Keep dirt out of a ball-guided carriage as it runs along its U-shaped steel rail: one seal at each end. Coordinates are (y from the middle, z from the rail's base).

The channel is 62 mm wide inside, with its floor at z 10, 2 mm corner radii and its top at z 28. Ball grooves, 6 mm across, are centred at (±30, 20), each with a root slot 1.5 high out to y ±34.5. The seal lies between a moulded cap and a steel plate. They close to 0.9 mm on 6 mm bosses at (±22.5, 33) and (±8, 15.5). An M4 nipple passes at (−15, 38), and 0.8 mm wires at (±25.5, 20). A 15 mm ball screw turns at z 31; its nut has its own seals. Above z 30, stay within y ±30 and z 46. Greased, 450 mm/s. Yearly: 800.

A flat seal with many small holes is quickest to cut from sheet on a steel-rule die. NBR stands the grease.

The outline copies the channel and is 0.4 mm larger at floor, walls and ball grooves, so that the lips always touch the rail. With 0.1 mm they would press more lightly and add less drag, but that is too little: a steel-rule die holds a rubber edge to about 0.25 mm, and the boss holes let the seal shift by another 0.1, so a lip could stand 0.25 mm off the rail and let dirt past. With 0.4 mm, at least 0.05 of overlap is left; the drag of these firmer lips is still to be measured. Small tongues, 2.3 mm high and out to y ±34.9, fill the root slots. They too are 0.4 mm larger all round, because at the slots' own size the same cutting error and shift could leave them 0.35 mm off. The slots squeeze them by about a third in height, so their drag and wear are to be measured too. Above the rail the outline narrows to 58 mm and ends at z 45.

The sheet is 1 mm thick, so closing to 0.9 squeezes it by a tenth. Holes of 6.2 mm clear the bosses, which keeps the clamp off the rubber. The screw's hole is 16 mm: it runs just clear, because a flat lip cannot follow the screw's grooves and the nut seals itself. A hole of 15.3 mm would clear the screw by 0.15 mm a side, less than the same 0.35 mm of cutting error and shift, so the rubber could rub on the screw; 16 mm gives 0.5 a side, which leaves at least 0.15. The wires get 3 mm holes and the nipple 4.5.

The part in CadQuery (millimetres):

```python
"""Wiper."""

import cadquery as cq

AXIS_Z = 31
SCREW_D = 15
RAIL_INSIDE, RAIL_FLOOR = 62, 10
RAIL_FILLET = 2
GUIDE_BALL_D = 6
RACE_Y, RACE_Z = 30, 20  # centres of the loaded balls
RELIEF_W, RELIEF_DEPTH = 1.5, 4.5  # run-out for the wheel at the arch's root, and room for the retainer, from the balls' centres
BLOCK_W = 58
CAP_SCREWS = [(-22.5, 33), (22.5, 33), (-8, 15.5), (8, 15.5)]  # M3
NIPPLE_AT = (-15, 38)  # M4
WIRE_HOOK_Y = 25.5
WIPER_T, WIPER_TOP = 1, 45
CAP_BOSS_D = 6
RAIL_BITE = 0.4  # by which the wiper's lips are pressed back; outlasts 0.25 of cutting error and 0.1 of shift
WIPER_BORE, WIPER_HOOK_HOLE = SCREW_D + 1, 3  # runs clear of the screw, whose grooves the nut's own wipers clean, even with that error and shift
BACKING_R = 2
SHIELD_BOTTOM = 28.4
CLEARANCE = {2: 2.4, 2.5: 2.9, 3: 3.4, 4: 4.5, 6: 6.6}


def both_sides(half):
    """A whole outline from its right half."""
    return half + [(-a, b) for a, b in reversed(half)]


def wiper_outline():
    """(y, z) of the rubber wiper, which presses on the rail's floor, walls and raceways."""
    wall = RAIL_INSIDE / 2 + RAIL_BITE
    body = (
        cq.Workplane("XY")
        .polyline(both_sides([
            (wall, RAIL_FLOOR - RAIL_BITE), (wall, SHIELD_BOTTOM), (BLOCK_W / 2, SHIELD_BOTTOM + RAIL_FILLET), (BLOCK_W / 2, WIPER_TOP - BACKING_R), (BLOCK_W / 2 - BACKING_R, WIPER_TOP)]))
        .close()
        .extrude(WIPER_T)
        .edges("|Z").edges("<Y")
        .fillet(RAIL_FILLET + RAIL_BITE)
    )
    race = cq.Workplane("XY", origin=(0, RACE_Z, 0))
    lip_h = GUIDE_BALL_D + 2 * RAIL_BITE
    lips = race.slot2D(2 * RACE_Y + lip_h, lip_h).extrude(WIPER_T)
    reliefs = race.rect(2 * (RACE_Y + RELIEF_DEPTH + RAIL_BITE), RELIEF_W + 2 * RAIL_BITE).extrude(WIPER_T)
    return body.union(lips).union(reliefs)


def end_holes(bore, screw, hook):
    """(y, z, diameter) of the holes in a wiper or its backing."""
    return [(0, AXIS_Z, bore), (*NIPPLE_AT, CLEARANCE[4]), *[(y, z, screw) for y, z in CAP_SCREWS], *[(s * WIRE_HOOK_Y, RACE_Z, hook) for s in (-1, 1)]]


WIPER_HOLES = end_holes(WIPER_BORE, CAP_BOSS_D + 0.2, WIPER_HOOK_HOLE)

wiper = wiper_outline()
for y, z, d in WIPER_HOLES:
    wiper = wiper.cut(cq.Workplane("XY").moveTo(y, z).circle(d / 2).extrude(WIPER_T))

result = wiper
```
